An action camera is to ride on the forearm of a robot, where the crew can tilt it or take it off by hand. Design the upper half of its tube clamp.

- Tube: 45 mm across, painted aluminium. It may not be drilled.
- The lower half is a strap with two M4 screws, 31.5 mm to each side of the tube's axis. They come from below and end 8 mm above the axis.
- The camera has the usual two 3 mm fingers at 6.3 mm pitch, and an M5 thumbscrew. Its dome nut, 8 mm across flats, sits on the side toward the tube.
- The thumbscrew's axis runs square to the tube, 33 mm above the tube's axis. The fingers' middle is 30 mm to one side.
- Camera: 125 g, its centre 31 mm above the thumbscrew. Allow for jolts of 10 g in any direction.
- Mud, rain and sun.
- One per robot, 100 a year.

Clamp, offset block and fingers in one piece would need a mould with side cores. At 100 a year I print it in PA12 by laser sintering, which is tough enough for fingers that are squeezed daily.

The half clamp is 20 mm long with a 5 mm wall at its flats. It stops 0.5 mm short of the tube's centre plane, so a gap remains for the screws to close onto the tube. The ears have 5.6 mm holes for heat-set M4 inserts, because threads cut in nylon wear out. The usual M4 insert wants that size, and a 5 mm hole would be 0.6 mm too tight. This leaves 3.2 mm to the ears' ends.

An 18 x 20 mm block beside the crown carries three fingers, 3 mm thick and 15 mm wide, with 3.3 mm gaps for the camera's two. A 10 g jolt is 12 N, acting 39 mm above the block. Sideways, the weak direction, the three fingers bear 12.3 x 39 / 67.5 = 7 MPa, which PA12 stands easily.

On a plain finger nothing would keep the thumbscrew's nut from turning, so the crew would have to hold it with a spanner or their fingertips, close above the clamp. The finger next to the tube therefore has a boss on its outer face, 15 mm across and 4 mm high, with a hexagonal pocket 8.2 mm across flats for the nut. A drop of epoxy on the nut's flats keeps it there while the thumbscrew is out.

The part in CadQuery (millimetres):

```python
"""Camera saddle."""

import math

import cadquery as cq

CLEAR = {2: 2.4, 2.5: 2.9, 3: 3.4, 4: 4.5, 5: 5.5, 6: 6.6, 8: 9, 10: 11}  # ISO 273
TUBE_D = 45
SADDLE_PIVOT = (30, 33)
FINGER_PITCH = 6.3


def mount_fingers(pivot, root, middle, count):
    """Two or three fingers from root to pivot, side by side along X."""
    (u, v), (_, foot) = pivot, root
    fingers = cq.Workplane("XY")
    for k in range(count):
        centre = middle + (k - (count - 1) / 2) * FINGER_PITCH
        finger = (
            cq.Workplane("YZ", origin=(centre, 0, 0))
            .moveTo(u - 7.5, foot)
            .lineTo(u + 7.5, foot)
            .lineTo(u + 7.5, v)
            .threePointArc((u, v + 7.5), (u - 7.5, v))
            .close()
            .moveTo(u, v)
            .circle(CLEAR[5] / 2)
            .extrude(1.5, both=True)
        )
        fingers = fingers.add(finger)
    return fingers.combine()


def half_clamp(bore, hole):
    """Half of a clamp on a tube along y, above its split."""
    ears = [(-bore / 2 - 9, 0), (bore / 2 + 9, 0)]
    ring = (
        cq.Workplane("XZ")
        .polygon(8, (bore + 10) / math.cos(math.pi / 8))
        .extrude(10, both=True)
        .rotate((0, 0, 0), (0, 1, 0), 22.5)
    )
    flange = cq.Workplane("XY").box(bore + 30, 20, 16).edges("|Y").fillet(2)
    above = cq.Workplane("XY", origin=(0, 0, 0.5)).box(2 * bore, 30, bore, centered=(True, True, False))
    return (
        ring.union(flange)
        .intersect(above)
        .cut(cq.Workplane("XZ").circle(bore / 2).extrude(15, both=True))
        .cut(cq.Workplane("XY").pushPoints(ears).circle(hole / 2).extrude(8))
    )


clamp = half_clamp(TUBE_D, 5.6)  # for heat-set M4 inserts
base = (
    cq.Workplane("XY", origin=(SADDLE_PIVOT[0], 0, 12))
    .rect(18, 20)
    .extrude(SADDLE_PIVOT[1] - 8 - 12)
    .edges("|Z")
    .fillet(2)
)
fingers = mount_fingers((0, SADDLE_PIVOT[1]), (0, SADDLE_PIVOT[1] - 9), SADDLE_PIVOT[0], 3)
face = SADDLE_PIVOT[0] - FINGER_PITCH - 1.5  # of the finger next to the tube; the pocket on it keeps the dome nut from turning
pocket = (
    cq.Workplane("YZ", origin=(face - 4, 0, SADDLE_PIVOT[1]))
    .circle(7.5)
    .polygon(6, 8.2 / math.cos(math.pi / 6))
    .extrude(4)
)

result = clamp.union(base).union(fingers).union(pocket)
```
